Each time a robot's lid shuts, a fog outlet in the lid has to meet a fixed cup in the body, without a hose between them. This part seals the meeting faces.

- Cup: flat top, 32 across, with a 20 bore.
- Lid: flat underside, 4.2 mm above the cup when shut. The outlet's 25 mm spigot ends flush in a 25.6 hole there and has a 20 bore.
- The lid swings on a hinge 210 mm behind the axis and 5 mm above its underside.
- Fog: water-based disinfectant, hardly above room pressure.
- The lid is opened at every refill, and its latch should not have to fight the seal.

300 are needed a year.

The faces part at every refill, so the seal must recover by itself and push only lightly. Soft closed-cell foam does both and doesn't drink the fog. With an adhesive back it stays on the cup.

I take 6 mm for the 4.2 mm gap, a squeeze of 30 %. The lid first touches when it is still 1.8 mm open, half a degree at 210 mm, so it lands almost flat and doesn't drag the foam sideways.

The ring is 32 mm outside, the full width of the cup. It has to be wider than 25.6, or the joint between spigot and lid would stay open; this way it covers that joint by 3.2 mm all round. The 20 mm bore continues the fog's passage. A plain ring is cut from sheet and needs no mould.

The model, in FreeCAD:

```python
"""Outlet seal."""

import FreeCAD as App
import Part
from FreeCAD import Vector

MIST_BORE = 20
CUP_D = 32
CUP_SEAL_T = 6

outside = Part.makeCylinder(CUP_D / 2, CUP_SEAL_T)
bore = Part.makeCylinder(MIST_BORE / 2, CUP_SEAL_T)

result = outside.cut(bore)
Part.show(result)
```
